Design the piece that holds the contacts in a servo motor's encoder plug. The datum is the plane on which the plug seats; minus is into the motor.

- Contacts: seven bought crimp sleeves with barbs, body 1.2 mm by 4, crimp 1.0 by 3, wires at the back. They sit at (+-2.2, -1.9), (+-2.2, 1.9), (+-1.1, 0) and (0, -1.9).
- Mating pins: 0.6 mm, standing in a well from -4.6 to -1.2. Each needs at least 2 mm in its sleeve, and the sleeves should be out of a finger's reach.
- Well: 7.7 x 7.1 mm at its mouth, slightly drafted. A rib 1.1 wide stands 1.3 in from the middle of its +y wall.
- Plug body: a seat 8 x 9 mm from +0.8 to +4.0, for bonding.
- 50,000 a year, at up to about 100 C.

Seven small cavities in a fixed pattern, with insulation between them, call for a moulding; glass-filled PBT holds the barbs when warm.

The nose is 7.4 x 6.8 mm, 0.15 clear of the well all round, and ends at -4.4, so it stops 0.2 short of the floor. A slot in its +y side passes the rib. Turned round, the nose meets the rib and stops. Behind, a block of 7.8 x 8.8 leaves a 0.1 glue line in the plug body.

The sleeves are pushed in from the back to -3.6. That is 0.8 behind the nose's face, and the pins still enter them by 2.4. In front, each cavity narrows to 0.8, which stops the sleeve, and a funnel leads the pin in. Round the sleeves' bodies the cavities are 1.2 mm, with 1 mm of wall between them. Over the last 3.6 mm they widen to lead the sleeves in.

The barbed sleeves can't float, so the two hole patterns must agree closely. I would try that on the first mouldings.

The part in CadQuery (millimetres):

```python
"""Encoder insert."""

from math import radians, tan
import cadquery as cq

SEAT_DRAFT = 0.5
GASKET_GAP = 0.8
SIGNAL = dict(row=0, insert=(8, 9), nose=(7.4, 6.8), well=4.6,
              pin=0.6, sleeve=(1.2, 7), crimp=(1, 3), recess=0.8,
              contacts=[(-2.2, -1.9), (-2.2, 1.9), (-1.1, 0), (0, -1.9), (1.1, 0), (2.2, 1.9), (2.2, -1.9)])
BOND_LINE, NOSE_R, NOSE_PLAY, NOSE_GAP, KEY_RIB, SLEEVE_SUNK = 0.1, 1.5, 0.15, 0.2, (1.1, 1.3), 0.6


def rounded(w, l, r):
    """A level rounded rectangle."""
    return cq.Sketch().rect(w, l).vertices().fillet(r)


def nose(outlet, depth):
    """A plug's nose, drafted downward from the gasket."""
    w, l = outlet["nose"]
    draft = depth * tan(radians(SEAT_DRAFT))
    tip = rounded(w - 2 * draft, l - 2 * draft, NOSE_R - draft)
    return (
        cq.Workplane("XY", origin=(0, outlet["row"], GASKET_GAP))
        .placeSketch(rounded(w, l, NOSE_R), tip.moved(cq.Location((0, 0, -depth))))
        .loft()
    )


def key_rib(outlet, play=0):
    """It stands on one wall of the well, and stops a plug that is the wrong way round before it comes to a pin."""
    y = outlet["row"] + outlet["nose"][1] / 2 + NOSE_PLAY
    return (
        cq.Workplane("XY", origin=(0, y, -outlet["well"]))
        .placeSketch(rounded(KEY_RIB[0] + 2 * play, 2 * (KEY_RIB[1] + play), 0.3))
        .extrude(outlet["well"], taper=SEAT_DRAFT)
    )


def sleeve_span(outlet):
    """Where a plug's contacts begin and end. They lie sunk in the nose, out of a finger's reach."""
    start = NOSE_GAP - outlet["well"] + outlet["recess"]
    return start, start + outlet["sleeve"][1]


outlet = SIGNAL

(start, end), face, entry, seat = sleeve_span(outlet), NOSE_GAP - outlet["well"], outlet["pin"] / 2 + 0.1, outlet["sleeve"][0] / 2
back = end + SLEEVE_SUNK

body = (
    cq.Workplane("XY", origin=(0, outlet["row"], GASKET_GAP))
    .placeSketch(rounded(*(size - 2 * BOND_LINE for size in outlet["insert"]), NOSE_R))
    .extrude(back - GASKET_GAP, taper=SEAT_DRAFT)
    .faces(">Z")
    .chamfer(0.2)
)

# The contacts are pushed in from behind, up to the funnels that the pins enter by
bore = (
    cq.Workplane("XZ")
    .polyline([
        (0, face),
        (entry + 0.25, face),
        (entry, face + 0.25),
        (entry, start),
        (seat, start),
        (seat, end - outlet["crimp"][1]),
        (seat + 0.1, back),
        (0, back),
    ])
    .close()
    .revolve(360, (0, 0), (0, 1))
)
bores = cq.Workplane("XY").pushPoints(outlet["contacts"]).eachpoint(lambda loc: bore.val().moved(loc))

result = (
    nose(outlet, GASKET_GAP - face)
    .faces("<Z")
    .chamfer(0.3)
    .union(body)
    .cut(key_rib(outlet, NOSE_PLAY))
    .cut(bores)
)
```
